Each rotor of a toy quadcopter turns in two identical plain bearings, one above and one below its gear. That makes eight in an aircraft and 800,000 a year.

- Shaft: steel, 2.0 mm across, up to 9,900 rpm.
- Seat in the plastic arm: 2.1 mm deep, 5.12 mm across the crests of six small ribs and 5.3 mm between them. The bearing's inner face belongs 0.2 mm outside its mouth.
- The upper bearing also carries thrust. The gear's plastic hub, a ring of 2.3 mm inside and 3.7 mm outside diameter, presses on its face with 0.44 N of lift and about 0.3 N of tooth force.
- The lower bearing stops the shaft when the propeller is pushed down. A shoulder of the shaft, 2.8 mm across, then lands on its inner face.
- No one oils it during its life.
- It is fitted fast, and either end may go in first.

With no oiling in service, the bearing has to bring its own oil. Sintered bronze holds it in its pores, and at 800,000 a year pressing powder to shape wastes almost nothing.

The bore is 2.05 mm, 0.05 mm over the shaft. Outside it measures 5.2 mm, so it crushes the seat's ribs by 0.08 mm and grips without splitting the plastic. The length of 2.3 mm fills the seat's 2.1 mm and brings the face 0.2 mm out of it.

The hub bears on about 6.0 mm², so 0.74 N gives 0.12 MPa. At 9,900 rpm the ring slides at about 1.6 m/s. The product, about 0.2 MPa·m/s, is light duty for oiled bronze.

Both ends are the same, so it cannot be fitted the wrong way round. The outer chamfer ends in a land 0.15 mm wide, which spares the punch a feather edge there. The bore's chamfer has a land of the same width next to the bore, because without one the punch would have such an edge round the core rod. Outside this land the chamfer is only 0.05 mm. One of 0.15 mm would open the face to 2.65 mm and leave the shaft's shoulder a ring of only 0.075 mm. This one opens the face to 2.45 mm and leaves the shoulder a ring 0.175 mm wide. The shaft still finds the bore by the 0.15 mm chamfer on its own end.

CAD program (build123d, mm):

```python
"""Bush."""

import functools
import math
from build123d import *

BUSH_D = 5.2
BUSH_BORE = 2.05
BUSH_L = 2.3
BUSH_CHAMFER, BUSH_LAND = 0.15, 0.15
BUSH_BORE_CHAMFER = 0.05  # small, to leave a face under the shaft's shoulder


def outline(corners, z=0, inset=0):
    """A level wire through corners (x, y, radius), moved inward by inset."""
    points = [Vector(x, y, z) for x, y, _ in corners]
    hand = math.copysign(1, sum(a.cross(b).Z for a, b in zip(points, points[1:] + points[:1])))
    turns = []
    for k, point in enumerate(points):
        come, go = (point - points[k - 1]).normalized(), (points[(k + 1) % len(points)] - point).normalized()
        bend = math.atan2(come.cross(go).Z, come.dot(go))
        inward = Vector(-come.Y - go.Y, come.X + go.X).normalized() * hand
        point += inward * (inset / math.cos(bend / 2))
        convex = math.copysign(1, bend * hand)
        r = max(corners[k][2] - inset * convex, 0.2) if corners[k][2] else 0
        reach = r * abs(math.tan(bend / 2))
        turns.append((point - come * reach, point + inward * (convex * r * (1 / math.cos(bend / 2) - 1)), point + go * reach, r))
    edges = []
    for k, (start, middle, end, r) in enumerate(turns):
        edges += [Edge.make_three_point_arc(start, middle, end)] if r else []
        edges.append(Edge.make_line(end, turns[(k + 1) % len(turns)][0]))
    return Wire(edges)


def turned(profile, axis=Axis.Z):
    """A profile (radius, place along the axis, corner radius) revolved about X, Y or Z."""
    radial = Vector(0, 0, -1) if not axis.direction.Z else Vector(-1, 0, 0)
    plane = Plane((0, 0, 0), x_dir=radial, z_dir=radial.cross(axis.direction))
    return Solid.revolve(plane * Face(outline([(*p, 0)[:3] for p in profile])), 360, axis)


def bush_end():
    """The outline of a bush's lower end, from the bore outward. Both chamfers end in a land, for the punch."""
    bore, rim, edge, inner = BUSH_BORE / 2, BUSH_D / 2, BUSH_CHAMFER, BUSH_BORE_CHAMFER
    return [(bore, inner), (bore + BUSH_LAND, inner), (bore + BUSH_LAND + inner, 0),
            (rim - BUSH_LAND - 2 * edge, 0), (rim - BUSH_LAND, edge), (rim, edge)]


@functools.cache
def make_bush():
    with BuildPart() as bush:
        add(turned([*bush_end(), *((r, BUSH_L - z) for r, z in reversed(bush_end()))]))
    return bush.part


result = make_bush()
```
